Each rear brush of a pool robot is built on a hollow core that fills 134.5 mm between two end fittings and stretches a rubbery sleeve of 49.4 mm bore by about half a millimetre. From the driven end as datum, a tapered plug 43.35 mm across and 30 mm long enters with two keys, 5.8 mm wide and 5 mm deep, set opposite each other; a spigot of the same diameter, 10 mm long, enters the far end, and both fittings have a pair of snap barbs, 3 mm wide, that catch 13.5 mm in, a quarter turn from the keys. A hard landing bends the driven end with 20 N m. It floods with pool water; 80,000 a year are needed.

A plain tube that sits in chlorinated water is a stock article: PVC pipe, 50 mm across with a 3.7 mm wall, sawn to 134.5 mm. It needs no mould, and its outside already gives the sleeve 0.6 mm of stretch.

Pipe walls vary, so the raw bore cannot locate a plug. Both ends are bored to 43.5 mm at the mouth, 31 mm deep, with the plug's taper. That opens the nominal bore by 0.9 mm and leaves 0.15 mm of play round the plug. Both ends are bored alike, so one tool setting serves them.

The bored wall is still 3.25 mm thick. Its section modulus is about 5,200 mm³, so 20 N m gives some 4 MPa, and about three times that beside a cross hole, which PVC still bears.

A 6 mm slot across the driven end, 6 mm deep, takes both keys in one cut. At each end a 5 mm hole is drilled through both walls, 15.2 mm in and a quarter turn from the slot, for the barbs.

CAD program (CadQuery, mm):

```python
"""Rear core. z = 0 is its far end; the driven end, from which the brief measures, is at z = 134.5."""

import math
import cadquery as cq

FINE = 0.55  # the fine draft is for seats, bores and deep ribs
REAR_BRUSH = dict(length=134.5, core=50, wall=3.7, seat=31)
CORE_SLOT = 6
CORE_STOCK = 0.9
CORE_HOLE = 5
CORE_HOLE_AT = 15.2


def slope(degrees):
    return math.tan(math.radians(degrees))


def seat_bore(core, wall):
    return core - 2 * wall + CORE_STOCK


def brush_core(length, core, wall, seat, size=0.5):
    """Stock pipe, bored at both ends to the taper of the adapters, slotted at its driven end, with cross holes for their barbs."""
    bore = core / 2 - wall
    mouth = seat_bore(core, wall) / 2
    lead_in = size / (1 - slope(FINE))  # depth at which the 45 degree chamfer meets the tapered seat

    # the inside of one end, from its mouth to the plain bore: (radius, depth)
    end = [
        (mouth + size, 0),
        (mouth + size - lead_in, lead_in),
        (mouth - seat * slope(FINE), seat),
        (bore, seat),
    ]
    profile = [(core / 2, 0), *end, *[(r, length - z) for r, z in reversed(end)], (core / 2, length)]
    tube = cq.Workplane("XZ").polyline(profile).close().revolve(360, (0, 0, 0), (0, 1, 0))

    slot = cq.Workplane("XY", origin=(0, 0, length)).box(2 * core, CORE_SLOT, 2 * CORE_SLOT)
    holes = (
        cq.Workplane("XZ")
        .pushPoints([(0, CORE_HOLE_AT), (0, length - CORE_HOLE_AT)])
        .circle(CORE_HOLE / 2)
        .extrude(core, both=True)
    )
    return tube.cut(slot).cut(holes)


result = brush_core(**REAR_BRUSH)
```
